Each landing leg of a 4.9 kg drone hangs from a round carbon arm tube, 20 mm in diameter. We need the upper half of that grip, 240 a year.

Take the tube's axis as datum. The leg's saddle holds the tube from below. It is 22 mm long and 36 mm wide, and its top face lies 0.5 mm under the axis. It has four M3 threaded inserts, at 5.5 mm either way along the tube and 14 mm to either side. The M3 x 12 screws come from above and have 6.9 mm flanged heads.

In a hard landing the foot, 116 mm below the axis, can be pushed outboard with about 100 N, which tries to lever the saddle off the tube. The tube's wall is only 1 mm, so spread the grip. Rain, dust and frost are normal.

Levering about the saddle's outer end, 100 N x 116 mm is held mostly by the inner screw pair at 16.5 mm: about 350 N a screw. Nylon can take that, and it is kinder to a thin carbon wall than metal. I print it in PA12 powder with the tube seat upright.

The cap is an arch of 12.5 mm radius, 2.5 mm thick over the tube, bearing along the saddle's full 22 mm. Its underside stops 0.5 mm above the axis. That leaves a 1 mm gap to the saddle, so the screws squeeze the tube before the halves can meet.

The ears are 5 mm thick and match the saddle's 36 mm. Round seats of 7.4 mm are cut into the arch's flanks so that the flanged heads sit flat. Under the flange, 350 N makes about 12 MPa on the nylon.

The part in build123d (millimetres):

```python
"""Leg cap."""

from build123d import *

M3_CLEAR = 3.4
TUBE_D = 20
SPLIT = 0.5  # each half of a clamp stops this far short of the tube's axis
CLAMP_BOLT_Y = 14
SADDLE_L = 22
SADDLE_W = 36
SADDLE_H = 13
LEG_CAP_EAR = 5
SCREW_FLANGE = (6.9, 0.7)  # ISO 7380-2, M3


def corners(size, x=0):
    """The four corners of a rectangle whose middle lies at x."""
    return [(x + i * size[0] / 2, j * size[1] / 2) for i in (-1, 1) for j in (-1, 1)]


ON_FLOOR = (Align.CENTER, Align.CENTER, Align.MIN)
HANGING = (Align.CENTER, Align.CENTER, Align.MAX)
LEG_SCREWS = corners((SADDLE_L / 2, 2 * CLAMP_BOLT_Y))


def add_holes(points, d, z, depth):
    """Holes along z that start at z and run depth (negative: downward), in the part being built."""
    with Locations(*[(x, y, z) for x, y in points]):
        Cylinder(d / 2, abs(depth), align=ON_FLOOR if depth > 0 else HANGING, mode=Mode.SUBTRACT)


def add_tube_seat(length, x=0, tilt=0, play=0):
    """Room for the arm tube along x, in the part being built."""
    with Locations((x, 0, 0)):
        Cylinder(TUBE_D / 2 + play, length, rotation=(0, 90 - tilt, 0), mode=Mode.SUBTRACT)


with BuildPart() as part:
    Cylinder(SADDLE_H - 0.5, SADDLE_L, rotation=(0, 90, 0))
    Box(SADDLE_L, SADDLE_W, SPLIT + LEG_CAP_EAR, align=ON_FLOOR)
    split(bisect_by=Plane.XY.offset(SPLIT))
    fillet(part.edges().filter_by(Axis.Z), 2)
    add_tube_seat(2 * SADDLE_L)
    add_holes(LEG_SCREWS, M3_CLEAR, 0, SADDLE_H)
    add_holes(LEG_SCREWS, SCREW_FLANGE[0] + 0.5, SPLIT + LEG_CAP_EAR, SADDLE_H)

result = part.part
```
